We need the piece that closes the thigh strap on a knee trainer. The strap is loop-faced webbing, 30 mm wide and 1.2 thick. It runs over the thigh, through a ring and back on itself, and its last 45 mm lie flat on the strap's own outer face. Your piece goes on that tail and must grip the loop face below it.

The strap holds down up to 230 N. Both sides share that, and the ring halves it again, so the tail sees about 60 N, in shear. Patients open and close it several times a day, and it gets sweaty and is washed. Quantity: 3,000 a year.

The tail must hold 60 N in shear on a loop face and still peel open by hand. Hook tape does this without a buckle, at any length of strap.

I make it as wide as the strap, 30 mm, and 45 mm long, which fills the lap. That gives 1,350 mm², so 60 N is 0.044 MPa, a light load for hook tape in shear; its hold after many washes is to be tested.

It is nylon hook tape 2 mm thick, die-cut from the roll. The corners are rounded by 1 mm, so that they don't lift or scratch. The outline is otherwise a plain rectangle that can be sewn on round its edge.

The model, in build123d:

```python
"""Hook tab. Hook tape, sewn on the loop face of a strap's tail."""

from build123d import *

STRAP_W = 30
STRAP_LAP = 45
HOOK_T = 2


def oblong(width, height, radius=0, at=(0, 0), turn=0):
    with BuildSketch() as sketch, Locations(at):
        if radius >= min(width, height) / 2:
            SlotOverall(max(width, height), min(width, height), rotation=turn + 90 * (height > width))
        elif radius:
            RectangleRounded(width, height, radius, rotation=turn)
        else:
            Rectangle(width, height, rotation=turn)
    return sketch.sketch


def prism(sketch, start, end, draft=0, mode=Mode.ADD, on=Plane.XY):
    """Extrudes a sketch from start to end along the normal of a plane; with draft it narrows toward the end."""
    faces, rise = [face if face.normal_at().Z > 0 else -face for face in sketch.faces()], (0, 0, abs(end - start))
    solids = [Solid.extrude_taper(face, rise, draft) if draft else Solid.extrude(face, rise) for face in faces]
    add([on.offset(start) * (solid if end > start else solid.mirror(Plane.XY)) for solid in solids], mode=mode)


with BuildPart() as tab:
    prism(oblong(STRAP_W, STRAP_LAP, 1), 0, HOOK_T)

result = tab.part
```
